Sun and weather cover for the top of a robot's laser scanner. Positions are from the scanner's mirror axis (to the rear) and from its top face (down), in mm.

- Scanner: 155 wide, front rounded to R72 about the axis, back 88 behind it.
- Fixing: on each side two M5 threads, 73 behind the axis, 16 and 38 down.
- The optics, with their black frame, run from 13 to 109 down, round the front and to 36 behind the axis. The beam covers 190°. Nothing may cover them.
- The scanner, with its cover, swings 2° each way about a point 65 behind and 70 down.
- Fixed brackets stand at the sides, with their tops 57 down. A pedestal stands 98 behind the axis.
- Rain, hail and full sun.
- 100 needed a year.

The cover is an upside-down U of 2 mm aluminium, 155 mm wide inside, so it slips over the scanner and lies against both sides. Its roof stays 2 mm above the scanner's top and shades it. So thin a layer of air only slows the heat: it still passes about 13 W/m² for each degree between roof and housing. The coat must therefore be white, to throw most of the sun back.

Full side walls would block the view, so the sides are cut away. Full-depth wings remain only from 47 to 91 mm behind the axis, where the screws are. Seen from the mirror they begin 31° behind square, and the beam needs only 5°. Further forward a narrow lip stiffens the roof and ends 4 mm above the optics.

The wings reach 54 mm down. That leaves 3 mm to the brackets, of which the swing uses about 1. The rear edge keeps 7 mm from the pedestal and loses under 3 when swung.

The front corners are cut at 45° by 34 mm to follow the round front. The roof ends 3 mm short of the scanner's foremost point. It is laser cut, folded with two bends and powder coated white.

The part in CadQuery (millimetres):

```python
"""Scanner hood.

The origin is on the floor under the robot's drive axle, and the scanner faces -y: its mirror axis is at y = 27 and its top face at z = 610.
"""

import cadquery as cq

SIDES = (1, -1)
CLEAR = {2: 2.4, 3: 3.4, 4: 4.5, 5: 5.5, 6: 6.6, 8: 9, 10: 11}
SHELL_T = 2
SHELL_R = 2
SCANNER_W = 155
HOOD_SCREWS = [(100, 572), (100, 594)]
HOOD_Z, HOOD_FRONT, HOOD_CORNER, HOOD_WING = 614, -42, 34, (74, 118, 556)


def bent_block(width, top, r):
    """A block over the hood's whole length, with its two upper long edges rounded."""
    return (
        cq.Workplane("XY", origin=(0, HOOD_FRONT, low))
        .box(width, rear - HOOD_FRONT, top - low, centered=(True, False, False))
        .edges("|Y and >Z")
        .fillet(r)
    )


x, (front, rear, low) = SCANNER_W / 2 + SHELL_T, HOOD_WING
eave, bend = x - SHELL_T - SHELL_R, HOOD_Z - SHELL_T - SHELL_R

hood = bent_block(2 * x, HOOD_Z, SHELL_R + SHELL_T).cut(bent_block(SCANNER_W, HOOD_Z - SHELL_T, SHELL_R))

# the sides stay clear of the beam
hood = hood.cut(
    cq.Workplane("YZ")
    .polyline([(HOOD_FRONT, low), (front, low), (front, bend - 22), (front - 12, bend - 9), (HOOD_FRONT, bend - 9)])
    .close()
    .extrude(x, both=True)
)

nose = HOOD_FRONT + HOOD_CORNER
for s in SIDES:
    hood = hood.cut(
        cq.Workplane("XY", origin=(0, 0, low))
        .polyline([(s * (eave - HOOD_CORNER), HOOD_FRONT), (s * eave, nose), (s * x, nose), (s * x, HOOD_FRONT)])
        .close()
        .extrude(HOOD_Z - low)
    )

hood = hood.cut(cq.Workplane("YZ").pushPoints(HOOD_SCREWS).circle(CLEAR[5] / 2).extrude(x, both=True))

result = hood
```
